This piece surrounds the stator core of a small servo motor and leads about 20 W of heat forward to the mounting bracket. Datum: its front face and the shaft's axis. The bracket lies against the front, and the brake housing begins 16.5 mm behind. The core is a steel stack 34.96 mm across and 20 mm long, and must stand out 1.75 mm at each end. It has one notch, 1.6 wide and 0.4 deep, at 345°, by which the frame must set its angle. Four M2 screws pass the whole length at x ±9.5, y ±16.5 and clamp the three bodies together. Both neighbours are 38 mm rounds with lobes of 2.5 mm radius about those screws. The core reacts 0.48 N m at peak. A soft seal, shaped to suit, lies on top from about 8 mm back. Stay within 20 mm of the axis, sideways and up and down. We need 20,000 a year.

The section is the same from end to end and has to conduct heat, so I extrude it in 6063-T6, saw it, and face both ends to 16.5 mm. The outside is painted.

The bore stays as extruded at 35.2 mm. That leaves 0.12 mm all round the core, which bonding resin fills, so the bore needs no machining. The core's own ends do the centring.

The screws decide the inside. A closed 2.4 mm hole at their radius of 19.04 mm would leave only 0.24 mm of metal to the bore, too thin to extrude. I open the four ways into the bore instead. Greased pins must stand in them while the resin sets, or it will run in and block the screws. Outside them the lobes keep 1.3 mm of wall, and the round has 1.4 mm.

A rib 1.4 mm wide runs along the bore at 345° and enters the core's notch with 0.1 mm on each side. Ordinary extrusion limits are about ±0.15 mm on the rib, so one of 1.5 mm could reach 1.65 mm and not enter the notch. At 1.4 mm the widest is 1.55 mm.

Two sizes need closer limits than the ordinary ones, and these must be agreed with the extruder before the die is cut. I limit the bore to 35.2 ±0.15 mm, which leaves the core at least 0.09 mm of play; at the ordinary ±0.3 mm it could shrink to 34.9 mm and not take the core. I limit the rib's height to 0.42 ±0.05 mm. The smallest bore and the notch together have room for a rib 0.49 mm high, and at ±0.15 mm it could reach 0.57 mm.

The bonding fixture must centre the core in the bore while the resin sets. The lowest rib in the widest bore then still enters the notch by 0.17 mm; with the core against the far wall, it would miss the notch by 0.02 mm. The fixture must also yield a little: the highest rib in the smallest bore pushes the core 0.025 mm off centre, and the play there is 0.045 mm all round.

CAD program (FreeCAD, mm):

```python
"""Stator frame."""

import math
import FreeCAD as App
import Part
from FreeCAD import Vector

BOND = 0.04  # play in a bonded seat
BODY_R = 19
LOBE_X, LOBE_Y, LOBE_R, LOBE_BLEND = 9.5, 16.5, 2.5, 2
TIE_SPOTS = [(sx * LOBE_X, sy * LOBE_Y) for sy in (1, -1) for sx in (1, -1)]
STATOR_AT = 14
HOUSING_AT = 30.5
CORE_SEAT_D = 35
FRAME_BORE_D, SCREW_WAY_W = 35.2, 2.4  # as extruded, the bore within 0.15 either way; resin fills the gap round the core
# A rib in the frame clocks the core, with play on each side and at its tip. Its height is 0.42, within 0.05 either way
KEY_W, KEY_DEEP, KEY_PLAY, KEY_ANGLE = 1.6, 0.4, 0.1, 345  # width and depth are the notch's
FRAME_L = HOUSING_AT - STATOR_AT
BEAD_R, BEAD_ANGLE = 0.3, 12  # the fine line along the frame's sides
PUNCH_R = 0.25

ORIGIN, Z = Vector(0, 0, 0), Vector(0, 0, 1)
LOBE_ANGLE = math.degrees(math.atan2(LOBE_Y, LOBE_X))  # the round faces have their seams here, where they are cut away


def slot(start, end, width):
    """A bar with round ends, centred on start and end, as long as the frame."""
    a, b = Vector(*start), Vector(*end)
    along = (b - a).normalize() * (width / 2)
    across = Vector(-along.y, along.x, 0)
    outline = Part.Wire([
        Part.LineSegment(a - across, b - across).toShape(),
        Part.Arc(b - across, b + along, b + across).toShape(),
        Part.LineSegment(b + across, a + across).toShape(),
        Part.Arc(a + across, a - along, a - across).toShape(),
    ])
    return Part.Face(outline).extrude(Vector(0, 0, FRAME_L))


def stator_body():
    """A round with a lobe for each tie screw, and a valley beside each lobe."""
    body = Part.makeCylinder(BODY_R, FRAME_L).rotated(ORIGIN, Z, LOBE_ANGLE)
    lobes = [slot((x, -LOBE_Y, 0), (x, LOBE_Y, 0), 2 * LOBE_R) for x in (LOBE_X, -LOBE_X)]
    body = body.fuse(lobes).removeSplitter()
    valleys = []
    for e in body.Edges:
        c = e.CenterOfMass
        if abs(c.z - FRAME_L / 2) < 1e-4 and abs(math.hypot(c.x, c.y) - BODY_R) < 1e-4 and abs(c.y) > 1:
            valleys.append(e)
    body = body.makeFillet(LOBE_BLEND, valleys)
    bead = Part.makeCylinder(BEAD_R, FRAME_L, Vector(-(BODY_R - BEAD_R / 2), 0, 0))
    beads = [bead.rotated(ORIGIN, Z, a + 180) for a in (BEAD_ANGLE, 180 - BEAD_ANGLE)]
    return body.fuse(beads)


def stator_frame():
    """The tie screws run in ways that are open to the bore."""
    bore, key = FRAME_BORE_D / 2, (CORE_SEAT_D - BOND) / 2 - KEY_DEEP + KEY_PLAY
    frame = stator_body().cut(Part.makeCylinder(bore, FRAME_L).rotated(ORIGIN, Z, LOBE_ANGLE))
    for x, y in TIE_SPOTS:
        frame = frame.cut(slot((0.8 * x, 0.8 * y, 0), (x, y, 0), SCREW_WAY_W))
    width = KEY_W - 2 * KEY_PLAY
    rib = Part.makeBox(1, width, FRAME_L, Vector(key, -width / 2, 0))
    rib = rib.makeFillet(PUNCH_R, [e for e in rib.Edges if abs(e.CenterOfMass.z - FRAME_L / 2) < 1e-4])
    return frame.fuse(rib.rotated(ORIGIN, Z, KEY_ANGLE)).removeSplitter()


result = stator_frame()
Part.show(result)
```
